Each cable of a three-pole 100 A, 690 V fuse switch ends on a part that is also the fixed contact for a pair of turning blades. Measured from the rotor axis, the M8 lug lies on a face 6 mm in front, centred 75 mm away in the pole's middle plane. The blades run 7 mm to one side of that plane and grip a 2.5 mm thickness at 23.3 mm radius. With angles counted from straight ahead, their contact spots stand at 85 degrees when ON. In half the places they then slide on to 125 degrees; in the others they leave, and the blade tips park at 54 degrees, where 9 mm must stay open. The part leaves the housing through a slot 41 to 50 mm from the axis, which narrows to 20.1 x 2.6 mm. It carries 100 A, and 5 kA for one second; a second spanner holds the lug bolt. We need 180,000 a year.

The lug needs a flat that faces forward, and the blades need an edge in the rotor's plane. One 2.5 mm copper strip gives both with a single right-angle bend, stamped in a progressive die and silver-plated for the contacts.

The bar is 20 mm wide with an 8.5 mm hole, 11 mm from its end. The contact edge spans 78 to 132 degrees. Starting at 78 leaves 24 degrees to the parked blades, or 9 mm at 21.6 mm radius, and ending at 132 keeps the spots at 125 on copper. To reach 78 degrees the edge runs forward under the bend. Without that it would end near 86, and more than half of each contact spot would hang off when ON.

A 2.6 mm notch beside the bend lets it form without tearing the wider bar. The narrowest place is a short neck beside the contact spots, about 4.4 x 2.5 mm: 100 A / 11 mm² = 9 A/mm². The 5 kA test should look there first.

CAD program (CadQuery, mm):

```python
"""Terminal."""

from math import cos, radians, sin, tan
import cadquery as cq

TIP = 86
BAR_T, BAR_W, BEND_R, RELIEF = 2.5, 20, 2, 2.6
TERMINAL_X, LUG_Y, LUG_HOLE = 6, 75, 8.5  # for a DIN 46235 cable lug M8
CONTACT_Z = 7  # the upper and lower contacts lie on either side of the middle
BEND_Z = CONTACT_Z - BAR_T / 2 - BEND_R
TERMINAL_BEND = (27.8, 41)
KNIFE_R = 21.6
TERMINAL_KNIFE = (78, 132)
BLADE_R = (15.1, 27)


def polar(r, angle):
    return r * cos(radians(angle)), r * sin(radians(angle))


def outline(points):
    """A polygon; a third number rounds that corner."""
    corners = [p[:2] for p in points]
    sketch = cq.Sketch().polygon(corners + corners[:1])
    for x, y, r in (p for p in points if len(p) == 3):
        sketch = sketch.vertices(cq.selectors.NearestToPointSelector((x, y, 0))).fillet(r).reset()
    return sketch


def relief(y, edge):
    return [(y, BEND_Z), (y, BEND_Z - 1.3, 1.2), (y + RELIEF, BEND_Z - 1.3, 1.2), (y + RELIEF, edge, 0.8)]


def knife_tip(start, end):
    """The edge of a fixed contact that faces the rotor."""
    return [(*polar(KNIFE_R, start + (end - start) * k / 3), 1.3) for k in range(4)]


TERMINAL_ROOT = TERMINAL_X - BAR_T - BEND_R
HORN_Y = TERMINAL_BEND[0] - 2.2  # the terminal's knife reaches forward under its bend

flat = (
    cq.Workplane("YZ", origin=(TERMINAL_X - BAR_T, 0, 0))
    .placeSketch(outline([
        *relief(TERMINAL_BEND[1], BAR_W / 2),
        (TIP, BAR_W / 2, 0.5),
        (TIP, -BAR_W / 2, 0.5),
        (TERMINAL_BEND[0], -BAR_W / 2, 1.3),
        (TERMINAL_BEND[0], BEND_Z),
    ]))
    .extrude(BAR_T)
    .moveTo(LUG_Y, 0)
    .circle(LUG_HOLE / 2)
    .cutThruAll()
)

bend = (
    cq.Workplane("ZX", origin=(TERMINAL_ROOT, TERMINAL_BEND[0], BEND_Z))
    .moveTo(BEND_R, 0)
    .lineTo(BEND_R + BAR_T, 0)
    .threePointArc(polar(BEND_R + BAR_T, 45), (0, BEND_R + BAR_T))
    .lineTo(0, BEND_R)
    .threePointArc(polar(BEND_R, 45), (BEND_R, 0))
    .close()
    .extrude(TERMINAL_BEND[1] - TERMINAL_BEND[0])
)

knife = (
    cq.Workplane("XY", origin=(0, 0, CONTACT_Z - BAR_T / 2))
    .placeSketch(outline([
        (TERMINAL_ROOT, TERMINAL_BEND[0]),
        (TERMINAL_ROOT, HORN_Y, 1),
        (HORN_Y / tan(radians(TERMINAL_KNIFE[0])), HORN_Y, 0.8),
        *knife_tip(*TERMINAL_KNIFE),
        (*polar(BLADE_R[1] - 1, TERMINAL_KNIFE[1]), 1.3),
        (-11, 29.5, 2),
        (-6.9, 33, 3),
        (-6.9, TERMINAL_BEND[1], 1.3),
        (TERMINAL_ROOT, TERMINAL_BEND[1]),
    ]))
    .extrude(BAR_T)
)

result = flat.union(bend).union(knife)
```
